Body of a two-pole 1000 V, 63 A DC breaker, screwed to a panel. Datum, in mm: middle of the rear face; x toward the line, y forward, z across. Poles at z ±18.

Panel: M4 screws at x ±71, z 0.
Terminals: pads 22.6 wide on y 27, M8 nuts below at x ±80, 10 N m.
Line conductors and heaters on y 9; M4 lug screws at x −38.5.
Mechanism feet on y 16 at x −27 and 17, pole −18 only.
M2.5 threads in these: pads x ±71 and feet, 7.5 either side of the pole; floor x 46 and −48.
Crossbar: 12 mm journals at x −12, y 32; trip bar crosses z 0 at x −44, above y 70.
Arc stacks: 32 wide, x 27 to 63; 3 mm arms enter above y 26.
Covers: front from y 78, 3.5 mm tapping screws at x ±76, z ±33.4; rear flush, 2.5 thick, 2.9 mm tapping screws at x ±71, z ±17.5.
End plates: 26 wide, 1.5 thick, upright on the load pads at x −68.7.

Heaters reach 105 °C. Limit 200 × 85; 30,000 a year.

The base holds live metal at fixed depths and must not yield when the terminals are tightened. I compression mould it in BMC, a thermoset that doesn't soften beside the heaters. It parts at y 78, with 0.5° draft.

A centre wall separates the poles. A cross wall shuts off each arc chamber except for the arm's slot, 5 mm wide at the seam. The crossbar's beds are open to the front, so it drops in.

Each M8 nut sits in a hexagon 13.4 mm across flats. At 10 N m its corners press with about 490 N each (10,000 ÷ 6 ÷ 3.4 mm).

Sixteen screws pull the conductors and mechanism down from behind, through 3.5 mm of moulding, so no heads stand in the chambers.

The three long walls run on as 12 mm tongues into the front cover, and spigots surround the panel screws. A flat joint would give the live parts a short path out. The panel holes are narrowest, 4.5 mm, at y 30, where two drafted core pins meet.

The part in FreeCAD (millimetres):

```python
"""Base."""

import math

import FreeCAD as App
import Part
from FreeCAD import Vector

LENGTH = 180
WIDTH = 77
SEAM = 78
SEAT = 27
DRAFT, GAP = 0.5, 0.2
POLE = 18
POLES = (-POLE, POLE)  # the mechanism sits over the first
POCKET = 24
GROOVE_W, GROOVE_DEPTH = 2.4, 4  # for a pole barrier
FIXING_X, FIXING_D, WAIST_Y = 71, 4.5, 30  # ISO 273 clearance for M4 panel screws, at the waist of the cored hole
FIXINGS = [(-FIXING_X, 0), (FIXING_X, 0)]
PANEL_T = 2.5  # thickness of the rear cover
REAR_L, REAR_W, REAR_TAB = 175, 68.4, (-51, 9.5)
REAR_SCREWS = [(x, z) for x in (-FIXING_X, FIXING_X) for z in (-17.5, 17.5)]
FLOOR = 9
LEDGE = 16
CHAMBER_X, CHAMBER_W, PARTITION = 65, 33.6, (24, 26.5)
LIP_H, LIP_T, SPIGOT_D = 12, 1.8, 8.4  # the base's walls go on into the cover
END_PLATE_X, END_PLATE_W, FIBRE_T = -68.7, 26, 1.5
SUNK_L = 9.5
COVER_SCREWS = [(x, z) for x in (-76, 76) for z in (-33.4, 33.4)]
BOLT_X = 80
NUT_H = 6.8
BOLTS = [(x, z) for x in (-BOLT_X, BOLT_X) for z in POLES]
COPPER_T = 2.5
PAD_SCREW_X, PAD_SCREW_Z, LINE_SCREW_X, HEATER_SCREW_X = 71, 7.5, 46, -48
LOOP_H = 10.5
LOOP_Y = FLOOR + COPPER_T / 2
TIP_T = 2
CONTACT_Y = LOOP_Y + LOOP_H + COPPER_T / 2 + TIP_T
ARM_T = 3
LUG_X = -38.5
LUG_L = 12
CROSSBAR = Vector(-12, 32, 0)
TRIP = Vector(-44, 85, 0)
JOURNAL_D = 12
BLOCK_W = 26
FEET_X = (-27, 17)
FOOT_SCREW_Z = 7.5
NECK_Y = 70
SCREW_D, CLAMPED = 2.5, 3.5  # screws from behind, and the moulding that each clamps; the threads are in the metal parts
INNER_SCREWS = {SEAT: [(s * PAD_SCREW_X, p + z) for p in POLES for s in (1, -1) for z in (-PAD_SCREW_Z, PAD_SCREW_Z)],
                FLOOR: [(x, p) for p in POLES for x in (LINE_SCREW_X, HEATER_SCREW_X)],
                LEDGE: [(x, -POLE + z) for x in FEET_X for z in (-FOOT_SCREW_Z, FOOT_SCREW_Z)]}


def span(x0, x1, z0, z1):
    """Corners of a rectangle in plan, (X, Z)."""
    return [(x0, z0), (x1, z0), (x1, z1), (x0, z1)]


def rectangle(x, z, length, width):
    """Corners of a rectangle in plan, round its centre."""
    return span(x - length / 2, x + length / 2, z - width / 2, z + width / 2)


def rounded(x, z, length, width, r, y):
    """Wire of a rounded rectangle at depth y, round its centre."""
    a, b = length / 2, width / 2
    c = r * (1 - math.sqrt(0.5))

    def at(u, v):
        return Vector(x + u, y, z + v)

    return Part.Wire([edge.toShape() for edge in (
        Part.LineSegment(at(a, r - b), at(a, b - r)),
        Part.Arc(at(a, b - r), at(a - c, b - c), at(a - r, b)),
        Part.LineSegment(at(a - r, b), at(r - a, b)),
        Part.Arc(at(r - a, b), at(c - a, b - c), at(-a, b - r)),
        Part.LineSegment(at(-a, b - r), at(-a, r - b)),
        Part.Arc(at(-a, r - b), at(c - a, c - b), at(r - a, -b)),
        Part.LineSegment(at(r - a, -b), at(a - r, -b)),
        Part.Arc(at(a - r, -b), at(a - c, c - b), at(a, r - b)),
    )])


def drafted(plan, y0, y1):
    """Solid on a plan of anticlockwise (X, Z) points at depth y0, narrowing towards y1."""
    inset = abs(y1 - y0) * slope
    start = [Vector(x, y0, z) for x, z in plan]
    end = []
    for i, p in enumerate(start):
        u = (p - start[i - 1]).normalize()
        v = (start[(i + 1) % len(start)] - p).normalize()
        shift = (v - u) * (inset / (u.x * v.z - u.z * v.x))
        end.append(p + shift + Vector(0, y1 - y0, 0))
    return Part.makeLoft([Part.makePolygon(points + points[:1]) for points in (start, end)], True, True)


def core(d, places, y0, y1):
    """Drafted round pins from depth y0 to y1; d is their size at y0."""
    depth = abs(y1 - y0)
    return [Part.makeCone(d / 2, d / 2 - depth * slope, depth, Vector(x, y0, z), Vector(0, y1 - y0, 0))
            for x, z in places]


def case_block():
    """The case's outside, drafted from the seam, with barrier grooves in the ends and half grooves at the corners."""
    x, z = LENGTH / 2, WIDTH / 2
    quarter = [(x - GROOVE_DEPTH, GROOVE_W / 2), (x, GROOVE_W / 2), (x, z - 0.6),
               (x - 2.2, z - 0.6), (x - 2.2, z - 1.5), (x - 3.4, z - 1.5), (x - 4.4, z)]
    plan = (quarter + [(-u, v) for u, v in reversed(quarter)]
            + [(-u, -v) for u, v in quarter] + [(u, -v) for u, v in reversed(quarter)])
    return drafted(plan, SEAM, 0)


def rear_panel(grow=0):
    """The rear cover's outline, grown by a gap for its recess, through the panel's thickness."""
    x, z = REAR_L / 2 + grow, REAR_W / 2 + grow
    t0, t1, tab_z = REAR_TAB[0] - grow, REAR_TAB[1] + grow, WIDTH / 2 - 0.7 + 5 * grow
    plan = [(-x, -z), (x, -z), (x, z), (t1, z), (t1, tab_z), (t0, tab_z), (t0, z), (-x, z), (-x, -z)]
    through = Vector(0, PANEL_T, 0)
    panel = Part.Face(Part.makePolygon([Vector(u, 0, v) for u, v in plan])).extrude(through)

    notches = []
    for s in (-1, 1):
        size = 9.4 - 2 * grow
        notches.append(Part.Face(rounded(s * REAR_L / 2, 0, size, size, 1.5, 0)).extrude(through))
        x = s * FIXING_X
        notches.append(Part.makeCylinder(4.2 - 2 * grow, PANEL_T, Vector(x, 0, 0), Vector(0, 1, 0)))
        r = (4 - 4 * grow) / 2
        a = (17.6 - 4 * grow) / 2 - r
        slot = Part.Wire([edge.toShape() for edge in (
            Part.Arc(Vector(x + a, 0, -r), Vector(x + a + r, 0, 0), Vector(x + a, 0, r)),
            Part.LineSegment(Vector(x + a, 0, r), Vector(x - a, 0, r)),
            Part.Arc(Vector(x - a, 0, r), Vector(x - a - r, 0, 0), Vector(x - a, 0, -r)),
            Part.LineSegment(Vector(x - a, 0, -r), Vector(x + a, 0, -r)),
        )])
        notches.append(Part.Face(slot).extrude(through))
    return panel.cut(notches)


def lips():
    """Tongues on the three long walls and spigots round the panel screws."""
    wall_z = (2 * POLE + CHAMBER_W + LIP_T) / 2
    tongues = [rectangle(0, -wall_z, 2 * FIXING_X, LIP_T),
               rectangle(0, wall_z, 2 * FIXING_X, LIP_T),
               rectangle(0, 0, 2 * FIXING_X, 2 * POLE - CHAMBER_W)]
    spigots = core(SPIGOT_D, FIXINGS, SEAM, SEAM + LIP_H)
    return [drafted(plan, SEAM, SEAM + LIP_H) for plan in tongues] + spigots


slope = math.tan(math.radians(DRAFT))

base = case_block().fuse(lips()).removeSplitter()
base = base.cut(rear_panel(GAP))

# mechanism and arc chambers
chambers = []
for z in POLES:
    for x0, x1 in ((-CHAMBER_X, PARTITION[0]), (PARTITION[1], CHAMBER_X)):
        chambers.append(drafted(span(x0, x1, z - CHAMBER_W / 2, z + CHAMBER_W / 2), SEAM, FLOOR))
base = base.cut(chambers)

# terminal pockets and end plate slots
pockets = [drafted(rectangle(x, z, 40, POCKET), SEAM, SEAT) for x, z in BOLTS]
pockets += [drafted(rectangle(END_PLATE_X, z, FIBRE_T + 1.1, END_PLATE_W + 1.4), SEAM, SEAT) for z in POLES]
base = base.cut(pockets)

# slots for the arms
base = base.cut([drafted(rectangle(PARTITION[0], z, 12, ARM_T + 2), SEAM, CONTACT_Y - 1) for z in POLES])

# ledges for the frame
ledges = [span(LUG_X + LUG_L / 2 + 0.3, FEET_X[0] + 5.5, -35, 35),
          span(FEET_X[1] - 7, PARTITION[0] + 1, -35, 35)]
base = base.fuse([drafted(plan, FLOOR, LEDGE) for plan in ledges]).removeSplitter()

# crossbar and trip bar pass the centre wall
for x, width, y in ((CROSSBAR.x, JOURNAL_D + 1.4, CROSSBAR.y), (TRIP.x - 0.5, 11, NECK_Y - 1)):
    base = base.cut(drafted(rectangle(x, 0, width, 8), SEAM + LIP_H, y))
base = base.cut(Part.makeCylinder(JOURNAL_D / 2 + 0.15, 8, CROSSBAR - Vector(0, 0, 4)))

# saddles under the crossbar's ends; one locates the frame
journal = Part.makeCylinder(JOURNAL_D / 2 + 0.15, WIDTH, CROSSBAR - Vector(0, 0, WIDTH / 2))
saddle_z = (2 * POLE + BLOCK_W + 4.6) / 2
saddles = [drafted(rectangle(CROSSBAR.x, z, JOURNAL_D - 0.6, 4), FLOOR, CROSSBAR.y - 4).cut(journal)
           for z in (-saddle_z, saddle_z)]
base = base.fuse(saddles).removeSplitter()

# traps for ISO 4032 M8 nuts
corner = 6.7 / math.cos(math.radians(30))
angles = [math.radians(30 + 60 * i) for i in range(6)]
base = base.cut([drafted([(x + corner * math.cos(a), z + corner * math.sin(a)) for a in angles], SEAT, SEAT - NUT_H)
                 for x, z in BOLTS])
base = base.cut(core(9, BOLTS, SEAT, SEAT - 14))

# coring under the terminals
inset = 15 * slope
coring = []
for x, z in BOLTS:
    for side in (-10.5, 10.5):
        coring.append(Part.makeLoft([
            rounded(x, z + side, 8, 4, 1, PANEL_T),
            rounded(x, z + side, 8 - 2 * inset, 4 - 2 * inset, 1 - inset, PANEL_T + 15),
        ], True, True))
base = base.cut(coring)

for y, places in INNER_SCREWS.items():
    depth = y - CLAMPED - PANEL_T
    base = base.cut(core(5.6 + 2 * depth * slope, places, PANEL_T, y - CLAMPED))
    base = base.cut([Part.makeCylinder(SCREW_D / 2 + GAP, CLAMPED, Vector(x, y - CLAMPED, z), Vector(0, 1, 0))
                     for x, z in places])

base = base.cut(core(10, [(LUG_X, z) for z in POLES], PANEL_T, FLOOR))  # the lug screws bear on metal
for y in (0, SEAM + LIP_H):
    base = base.cut(core(FIXING_D + 2 * abs(y - WAIST_Y) * slope, FIXINGS, y, WAIST_Y))
base = base.cut(core(2.5, REAR_SCREWS, PANEL_T, PANEL_T + SUNK_L - 1))
base = base.cut(core(3, COVER_SCREWS, SEAM, SEAM - 13.5))

result = base.removeSplitter()
Part.show(result)
```
